An encoder with a 58 mm round flange is held on the back of a servo motor by two of these, set opposite each other. The flange's rim is 4 mm thick and lies flat on the motor. Behind the rim runs a groove, 3 mm wide and 52 mm across at its bottom. Each clamp has an M3 thread in the motor's face, 35 mm from the encoder's axis. Rim, seat and clamp may together be 0.2 mm off, and the rim must still be gripped. Users undo it with a screwdriver to change the encoder. Make 800 a year.

The clamp is a stepped round washer that hooks into the groove. Being round, it works at any angle and is turned and parted off in one chucking, from free-cutting steel.

The rim's edge is 29 mm from the axis and the screw 35 mm. A head of 15 mm reaches in to 27.5 mm, so it covers 1.5 mm of the rim and stays 1.5 mm off the groove's bottom. At 2.7 mm thick it slips into the 3 mm groove.

The shank is 11.6 mm across, which clears the rim by 0.2 mm. Its length is 3.7 mm against a 4 mm rim. With everything 0.2 mm off, 0.1 mm of draw is left, so the head still bites before the shank lands. The hole is 3.4 mm for the M3 screw.

The part in FreeCAD (millimetres):

```python
"""Encoder clamp."""

import FreeCAD as App
import Part
from FreeCAD import Vector

EDGE = 0.3  # broken edges
M3_CLEAR = 3.4
SYNCHRO_T = 4
CLAMP_HEAD = (15, 2.7)
CLAMP_SHANK_D = 11.6
CLAMP_DRAW = 0.3  # a clamp's shank is this much short, so that its head bites when rim, seat and shank are 0.2 off together
head = CLAMP_HEAD
shank_d = CLAMP_SHANK_D
grips = SYNCHRO_T
hole = M3_CLEAR

clamp = Part.makeCylinder(head[0] / 2, head[1], Vector(0, 0, -head[1]))
clamp = clamp.makeChamfer(EDGE, [e for e in clamp.Edges if abs(e.CenterOfMass.z + head[1]) < 1e-4])
shank = Part.makeCylinder(shank_d / 2, grips - CLAMP_DRAW)
clamp = clamp.fuse(shank).removeSplitter()
clamp = clamp.cut(Part.makeCylinder(hole / 2, head[1] + grips + 2, Vector(0, 0, -head[1] - 1)))

result = clamp
Part.show(result)
```
